A small crank in a drone's gripper turns on this fixed pivot, 20 of which are made a year. Measured along the pivot from the middle of the gripper, a plastic frame wall reaches from 6.3 to 20 mm and has a reamed 4 mm hole; the crank's arm runs from 1.8 to 4.8 mm and also has a 4 mm reamed eye. A link moves just inside the arm, so nothing may stand past 1.8 mm. The pivot can only be put in from the wall's outer side, must not work its way out in flight, and has to come out again for service. The crank presses on it sideways with up to 150 N, and turns slowly through 143° with grease.

The load hangs beyond the wall, so bending decides. I make a headed pin of 303 stainless steel, which machines well and needs no coating, turned from bar in one chucking.

Its diameter is 3.95 mm, for 0.05 mm of play in the reamed holes. A 6.5 mm head stops it at the wall's outer face. In the 1.5 mm gap between wall and arm sits a standard 0.6 mm E-clip; its groove begins 14.1 mm from the head, which gives the 13.7 mm wall 0.4 mm of end play.

Past the groove a tail of 3.45 mm ends level with the arm's inner face, so the eye bears on nearly its full width. The groove, 3.2 mm across, is the weak section: 150 N at 2.6 mm gives 390 N mm and about 120 MPa, roughly half the steel's yield. A small chamfer leads the tail into the eye.

The part in build123d (millimetres):

```python
"""Crank axle. z = 0 is the head's underside, on the wall's outer face 20 mm from the gripper's middle; z runs toward that middle.
HORN_X, WEB_X, LUG_IN and STRUT_OUT are measured from the gripper's middle."""

from build123d import *

HORN_X = -2
PIN_HOLE = 4
RUN = 0.05
PIN_HEAD_D = 6.5
PIN_HEAD_T = 1.2
GROOVE_D = 3.2
GROOVE_W = 0.65
END_PLAY = 0.4
BUSH_L = 3.8
LUG_IN = 6.3
STRUT_OUT = 20
AXLE_GRIP = STRUT_OUT - LUG_IN + END_PLAY
PIN_CHAMFER = 0.3
WEB_X = HORN_X + BUSH_L
AXLE_TAIL = STRUT_OUT - AXLE_GRIP - GROOVE_W - WEB_X
BASE = (Align.CENTER, Align.CENTER, Align.MIN)
TOP = (Align.CENTER, Align.CENTER, Align.MAX)
grip = AXLE_GRIP
tail = AXLE_TAIL

with BuildPart() as pin:
    Cylinder(PIN_HEAD_D / 2, PIN_HEAD_T, align=TOP)
    Cylinder((PIN_HOLE - RUN) / 2, grip + GROOVE_W + tail, align=BASE)
    chamfer(pin.edges().filter_by(GeomType.CIRCLE).group_by(Axis.Z)[-1], PIN_CHAMFER)
    with BuildSketch(Plane.XY.offset(grip)):
        Circle(PIN_HOLE / 2)
        Circle(GROOVE_D / 2, mode=Mode.SUBTRACT)
    extrude(amount=GROOVE_W, mode=Mode.SUBTRACT)

result = pin.part
```
